This is the pressure element of a 25 MPa gauge: one end is fed with gas and the other must move a link by 1.7 mm at full scale, after a proof at 32.5 MPa. With the origin on the pointer's axis, x right, y up and z toward the reader, it starts in the socket's mouth, which opens leftward at (-7.5, -22, 4) mm, and ends on the floor of an end cap at (17.7, 13.0, -2.9) mm, heading right and 12° down; both mouths are 5.1 x 2.9 mm slots, 6 mm deep, long side along z. The case leaves a 59 mm circle between z = -7.5 and 7.5 mm, but below y = 11 mm the movement fills all right of a line from (-3, 11) to (-7.5, -6) and straight down, and behind z = -3 mm the socket, which reaches up to y = 11.5 mm, all right of x = -7.5; 5,000 are needed a year.

A flattened tube unwinds when pressure rounds its section, and the more arc it has, the further its end moves. At 25 MPa the wall must be thick, which makes the tube stiff, so a single bow would move too little. This one is coiled through 462° on a 9 mm radius, in the free space at the upper left. A straight 30.5 mm arm then carries the motion over the movement to the link.

The section is 5 x 2.8 mm with a 0.7 mm wall, and leaves 0.1 mm in the mouths for solder. Its long side lies along the coil's axis, as unwinding requires. A pitch of 5.4 mm keeps neighbouring turns 0.4 mm apart. The coil slopes while the rise and the arm lie level, so it passes behind the rise and in front of the arm at only 0.14 mm. A tube that rubs there would make the pointer stick, so a 0.1 mm feeler must pass both gaps before the tube is soldered in.

Phosphor bronze is used half-hard for its spring. Soft solder at the ends leaves it hard. The peak stress at full scale is estimated at 370 MPa, which makes 480 MPa in the proof. That is past the yield of half-hard phosphor bronze, some 380 MPa, so the proof will leave a set and must come before the gauge is adjusted. Stroke and lasting set are still to be tested.

CAD program (CadQuery, mm):

```python
"""Inlet Bourdon tube."""

import math

import cadquery as cq

SQUARE = 15
TUBE_H = 5
TUBE_W = 2.8
INLET_WALL = 0.7
SOLDER_LAP = 6
TUBE_START, HEEL_R = cq.Vector(SOLDER_LAP - SQUARE / 2, -22, 4), 14
COIL, COIL_R, COIL_ARC, COIL_PITCH, TUBE_ARM = cq.Vector(-14, 10.5, 0), 9, 462, 5.4, 30.5
TUBE_LEAD, TUBE_RISE = TUBE_START.x - COIL.x + COIL_R - HEEL_R, COIL.y - TUBE_START.y - HEEL_R
TIP_Z = TUBE_START.z - COIL_PITCH * COIL_ARC / 360
wall = INLET_WALL


def section(origin, heading):
    """Flat tube section, standing along Z and facing the heading."""
    return (
        cq.Workplane(cq.Plane(origin=origin, xDir=(0, 0, 1), normal=heading))
        .slot2D(TUBE_H, TUBE_W)
        .slot2D(TUBE_H - 2 * wall, TUBE_W - 2 * wall)
    )


rise = (
    cq.Workplane("XY", origin=TUBE_START.toTuple())
    .hLine(-TUBE_LEAD)
    .tangentArcPoint((-HEEL_R, HEEL_R))
    .vLine(TUBE_RISE)
    .wire()
    .val()
)
coil = cq.Wire.makeHelix(COIL_PITCH, TUBE_START.z - TIP_Z, COIL_R).moved(
    cq.Location((COIL.x, COIL.y, TUBE_START.z), (0, 1, 0), 180)
)

turn = math.radians(COIL_ARC)
coil_start = (COIL.x - COIL_R, COIL.y, TUBE_START.z)
coil_end = (COIL.x - COIL_R * math.cos(turn), COIL.y + COIL_R * math.sin(turn), TIP_Z)

tube = (
    section(TUBE_START.toTuple(), (-1, 0, 0))
    .sweep(rise)
    .union(section(coil_start, (0, 1, 0)).sweep(coil, isFrenet=True))
    .union(section(coil_end, (math.sin(turn), math.cos(turn), 0)).extrude(TUBE_ARM))
)

result = tube
```
